- Grips the painted edge of a telephone frame without marking it.
- Datum: the centre of a 4 mm air port in a flat mounting face.
- The frame's edge lies 10 mm to the inner side, from 43 to 51 mm above the face.
- About 1 bar must curl the finger inward, by up to 30° when empty; vacuum must spread it by 15°.
- A holding plate presses its base down. The plate has a recess 27.8 × 36.8 mm, 2 mm deep, with 10.4 mm corners, and above that an opening of about 21 × 29 mm up to 4.5 mm.
- The base must also seal the air.
- 24,000 a year, cycled through two shifts a day.

To curl, one side must stretch and the other must not. The gripping face is therefore nearly flat, 10 mm in from the port, while the back is folded like a bellows with three ribs. Pressure opens the folds and the finger bends toward its flat face; vacuum closes them.

Silicone is soft enough for paint and bears repeated stretching. It is moulded round a core that leaves through the open base. The chamber is wider at the ribs than at its mouth, so the rubber stretches by about a quarter as the core comes out. A rigid plastic could not do that.

The wall is 2 mm, measured parallel to the mounting face. The flanks of the back's folds lie at only about 30° to that face, so straight through them the rubber is only about 1 mm thick. There the finger bends most easily, and there it would tear first. Whether it lasts at two shifts a day is still to be shown, by cycling the first mouldings between 1 bar and vacuum. If they crack there, the core must be slimmer at the ribs, which thickens the flanks. The finger is 52 mm tall, just past the frame's far edge at 51 mm.

The foot is 27 × 36 mm and 2.4 mm thick. In the 2 mm recess it is squeezed by a sixth, so it is its own seal. Above it the root is 20 × 28 mm and clears the opening.

The part in FreeCAD (millimetres):

```python
"""Soft finger."""

import FreeCAD as App
import Part
from FreeCAD import Vector

FINGER_ROWS = [(0, -10, 10, 14), (7, -10, 10, 14), (12, -10.4, 14, 16.5), (17, -10, 9, 15), (22, -10.4, 13.5, 16.5), (27, -10, 8.5, 15),
               (32, -10.4, 12.5, 16.5), (37, -10.2, 7.5, 15.5), (42, -10.4, 9, 16), (52, -10.4, -3, 13)]  # z, gripping face, back, half width
FINGER_WALL, FINGER_FOOT = 2, (27, 36, 2.4)


def sculpted(bands, fullness):
    """A solid lofted band by band through ovals (a, b, half). A band runs from its first oval to its last, and bends toward those between."""
    surfaces = []
    for band in bands:
        for i, j in ((1, 1), (-1, 1), (-1, -1), (1, -1)):
            surface = Part.BezierSurface()
            surface.increase(len(band) - 1, 2)
            for row, (a, b, half) in enumerate(band, 1):
                a, b = Vector(a[0], 0, a[1]), Vector(b[0], 0, b[1])
                end, side = (a if i > 0 else b), Vector(0, j * half, 0)
                surface.setPole(row, 1, end)
                surface.setPole(row, 2, end + side, fullness)
                surface.setPole(row, 3, (a + b) * 0.5 + side)
            surfaces.append(surface)
    faces = [surface.toShape() for surface in surfaces]
    for four, u in ((surfaces[:4], 0), (surfaces[-4:], 1)):
        rim = [surface.uIso(u).toShape() for surface in four]
        faces.append(Part.Face(Part.Wire(rim)))
    skin = Part.Compound(faces)
    skin.sewShape()
    return Part.makeSolid(skin.Shells[0])


def finger_body(wall=0):
    """A bellows with a flat gripping face: under pressure the ribbed back stretches and the finger curls. With a wall: its air chamber."""
    def oval(z, face, back, half):
        return (back - wall, z), (face + wall, z), half - wall

    (_, *root), *ribs, (tip_z, *tip) = FINGER_ROWS
    bands = [[oval(-wall, *root), oval(*ribs[0])]]
    for (z0, *below), (z1, *above) in zip(ribs, ribs[1:]):
        bands.append([oval(z0, *below), oval(z0 + 2, *below), oval(z1 - 2, *above), oval(z1, *above)])
    last_z, *last = ribs[-1]
    return sculpted(bands + [[oval(last_z, *last), oval(last_z + 5 - wall, *last), oval(tip_z - 1.3 * wall, *tip)]], 1.7)


def finger_outside():
    length, width, height = FINGER_FOOT
    foot = Part.makeBox(length, width, height, Vector(-length / 2, -width / 2, 0))
    uprights = [e for e in foot.Edges if e.BoundBox.ZLength > height / 2]
    foot = foot.makeFillet(10, uprights)
    return foot.fuse(finger_body()).removeSplitter()


piece = finger_outside().cut(finger_body(FINGER_WALL))

result = piece
Part.show(result)
```
